Two of these, one turned over, face each other in a litter grabber's forked head, each turning on a 3 mm rivet 24.5 mm from the centre line; the tips must meet there and open to at least 85 mm. Measured from the rivet, a 3 mm cross pin on the centre line moves from 8.7 to 24 mm behind it and drives both jaws, whose tails have the space from 1.7 to 6.5 mm on either side of the mid-plane, one each. The fork's ears have a 4.8 mm radius and stand 13 mm apart inside and 17 mm outside, and a soft liner is moulded into the gripping side. The pin presses each tail with 46 N; the tool is used wet, and 400,000 jaws a year are needed.

The tail has a straight slot, offset 15.1 mm from the rivet, in which the pin's 15 mm stroke turns the jaw by 34°. At a reach of over 90 mm this opens the pair to about 110 mm. The slot measures 12 mm between end centres; the pin uses 9.6 mm of it, so the jaw can still flex when shut. The 4.2 mm thick tail lies wholly to one side of the mid-plane, which lets one moulding serve both places and the tails cross.

With the jaws shut the tip presses with about 46 × 31 / 90 = 16 N. Bending grows toward the rivet, so an arched back about 3 mm thick carries a 3 mm wide middle rib that deepens from nothing at the tip to about 4 mm at the root. The liner fills the space beside it.

Glass-filled nylon gives the stiffness. The eye is 9.2 mm across and 12.6 mm wide, and the thick shoulder above it is cored out.

The part in CadQuery (millimetres):

```python
"""Jaw."""

import math
from itertools import accumulate
import cadquery as cq

DRAFT, PIN_DRAFT = 1, 0.6  # degrees: on walls, on pins
PLAY = 0.2
ROUND_OVER = [(1 - (1 - k / 14) ** 2, (k / 14) ** 3) for k in range(15)]  # an edge: share of the height, share of the way from rim to flat side
RUN_D = 3.2
HEAD_HALF = 8.5
EAR_R = 4.8
JAW_EDGE = [(3.5, 7.5, 2.5, 5.5), (-6, 11, -7, 9), (-16, 14.5, -16.5, 12.5), (-26, 18, -26.5, 16), (-36, 19, -36, 17), (-46, 18, -45.5, 16),
            (-58, 15.5, -57, 13.5), (-72, 13.5, -71, 12), (-86, 12.5, -84, 11.5), (-94, 12, -90, 11), (-96.5, 9, -92, 9), (-93.5, 5, -90, 6),
            (-86, 3.5, -84, 4.5), (-72, 3.5, -71, 4.5), (-58, 5.5, -57, 6.5), (-46, 8, -46, 9), (-36, 9, -36, 10), (-26, 8, -25.5, 9),
            (-16, 5, -15.5, 6), (-4, -1, -3.5, -0.5)]
LINER_SEAT = [(-100, 9.5), (-86, 9.7), (-72, 10.5), (-58, 12.5), (-46, 14.8), (-36, 15.5), (-26, 14), (-19, 10.5), (-14, 3)]
JAW_SWELL = (0.015, 0)  # it narrows toward the tip
JAW_RIB, JAW_RIB_ANGLE, EYE_R, EYE_HALF = 3, 2.7, 4.6, 6.3
POCKET_TOP, POCKET_SLOPE, POCKET_L, POCKET_W = (-16, 11, 3.7), -20, 22, 3.6
SHOULDER_POCKET_Y, SHOULDER_POCKET = 4.9, (2.4, 10, 8)  # high, wide, deep
TAIL = [(-3.3, -2.5), (10.5, -23), (10.5, -37), (20.5, -37), (21.5, -21.5), (3.5, 2.5), (0, 2)]
TAIL_Z, TAIL_T, TAIL_R, SLOT_Y, SLOT_L = 1.9, 4.2, 4, -26.5, 12  # the slot is 2 longer than shutting takes, for the jaws' flex
SLIDER_REST = 8.7
ROPE_ARM = 23
SQUEEZED = 16
ROPE_RATE = math.radians(ROPE_ARM)  # mm of rope a degree of trigger
SLIDER_X = SLIDER_REST + ROPE_RATE * SQUEEZED
LEAN, PIN_LEAN = (math.tan(math.radians(angle)) for angle in (DRAFT, PIN_DRAFT))


def half_body(runs, half, swell=(0, 0)):
    """A flowing solid on Z = 0, from its rim up to its flat side. Each run of rows is a spline; lines join the runs, counter-clockwise."""
    rim, flat = ([cq.Vector(*row[k:k + 2]) for run in runs for row in run] for k in (0, 2))
    ways = [(b - a).normalized() for a, b in zip(rim[-1:] + rim, rim + rim[:1])]
    inward = [cq.Vector(0, 0, 1).cross(a + b) * (1 / (1 + a.dot(b))) for a, b in zip(ways, ways[1:])]
    knots = [0, *accumulate((b - a).Length ** 0.5 for a, b in zip(rim, rim[1:]))]
    ends = [0, *accumulate(map(len, runs))]
    sections = []
    for rise, share in ROUND_OVER:
        points = [r * (1 - share) + f * share + n * (rise * half * LEAN) for r, f, n in zip(rim, flat, inward)]
        points = [cq.Vector(p.x, p.y, rise * (half + p.dot(cq.Vector(*swell)))) for p in points]
        edges = []
        for a, b in zip(ends, ends[1:]):
            if b - a > 1:
                edges.append(cq.Edge.makeSpline(points[a:b], parameters=knots[a:b]))
            edges.append(cq.Edge.makeLine(points[b - 1], points[b % len(points)]))
        sections.append(cq.Wire.assembleEdges(edges))
    return cq.Workplane(obj=cq.Solid.makeLoft(sections))


def post(d, z0, z1, draft=DRAFT):
    """A round post or pocket from z0 that narrows toward z1."""
    height = abs(z1 - z0)
    top_r = d / 2 - height * math.tan(math.radians(draft))
    return cq.Workplane(obj=cq.Solid.makeCone(d / 2, top_r, height, cq.Vector(0, 0, z0), cq.Vector(0, 0, 1 if z1 > z0 else -1)))


def cored(d, mouth_z, floor_z):
    """A deep hole as a mould's pin leaves it: d at half its depth."""
    return post(d + abs(floor_z - mouth_z) * PIN_LEAN, mouth_z, floor_z, PIN_DRAFT)


def hole(d, z0, z1):
    """A plain hole from z0 up to z1."""
    return cq.Workplane("XY", origin=(0, 0, z0)).circle(d / 2).extrude(z1 - z0)


def jaw_outside():
    """The jaw and its liner as one solid."""
    return half_body([JAW_EDGE, [(0, 0, 0, 0)]], HEAD_HALF, swell=JAW_SWELL).mirror("XY", union=True)


def under_seat(height):
    """All under the liner's seat, from Z = 0 up."""
    return (
        cq.Workplane("XY")
        .spline(LINER_SEAT)
        .lineTo(LINER_SEAT[-1][0], -30)
        .lineTo(LINER_SEAT[0][0], -30)
        .close()
        .extrude(height)
    )


def liner_room():
    """What the liner takes of it: all under the seat but a middle rib, and two pockets in the root."""
    top = cq.Workplane("XZ", origin=POCKET_TOP).transformed(rotate=(0, POCKET_SLOPE, 0)).rect(POCKET_L, POCKET_W)
    bottom = cq.Workplane("XZ", origin=(POCKET_TOP[0], -30, POCKET_TOP[2])).rect(POCKET_L, POCKET_W + 1.2)
    pocket = cq.Solid.makeLoft([top.val(), bottom.val()])
    under_rib = under_seat(JAW_RIB / 2).rotate((*LINER_SEAT[0], 0), (*LINER_SEAT[0], 1), -JAW_RIB_ANGLE)
    return (
        under_seat(HEAD_HALF)
        .translate((0, 0, JAW_RIB / 2))
        .union(cq.Workplane(obj=pocket))
        .union(under_rib)
        .mirror("XY", union=True)
    )


def shoulder_pocket():
    """Cores out the thick root above the eye."""
    return (
        cq.Workplane("YZ", origin=(EAR_R, 0, 0))
        .center(SHOULDER_POCKET_Y, 0)
        .rect(*SHOULDER_POCKET[:2])
        .extrude(-SHOULDER_POCKET[2], taper=DRAFT)
    )


def make_jaw():
    # the tail lies to one side, so that the two jaws cross
    outline = (
        cq.Sketch()
        .polygon([*TAIL, TAIL[0]])
        .vertices(cq.selectors.BoxSelector((0, -40, -1), (30, -20, 1)))
        .fillet(TAIL_R)
    )
    tail = cq.Workplane("XY", origin=(0, 0, TAIL_Z)).placeSketch(outline).extrude(TAIL_T, taper=DRAFT)
    slot_w = RUN_D + 0.1
    slot = (
        cq.Workplane("XY", origin=(SLIDER_X, SLOT_Y, TAIL_Z + TAIL_T))
        .slot2D(SLOT_L + slot_w, slot_w, 90)
        .extrude(-TAIL_T, taper=PIN_DRAFT)
    )
    return (
        jaw_outside()
        .cut(liner_room())
        .cut(hole(2 * (EAR_R + PLAY), EYE_HALF, HEAD_HALF + 1))  # room for the fork's ears
        .cut(hole(2 * (EAR_R + PLAY), -HEAD_HALF - 1, -EYE_HALF))
        .union(post(2 * EYE_R, 0, EYE_HALF))
        .union(post(2 * EYE_R, 0, -EYE_HALF))
        .union(tail)
        .cut(slot)
        .cut(shoulder_pocket())
        .cut(cored(RUN_D, EYE_HALF, TAIL_Z))
        .cut(cored(RUN_D + 0.05, -EYE_HALF, TAIL_Z))
    )


result = make_jaw()
```
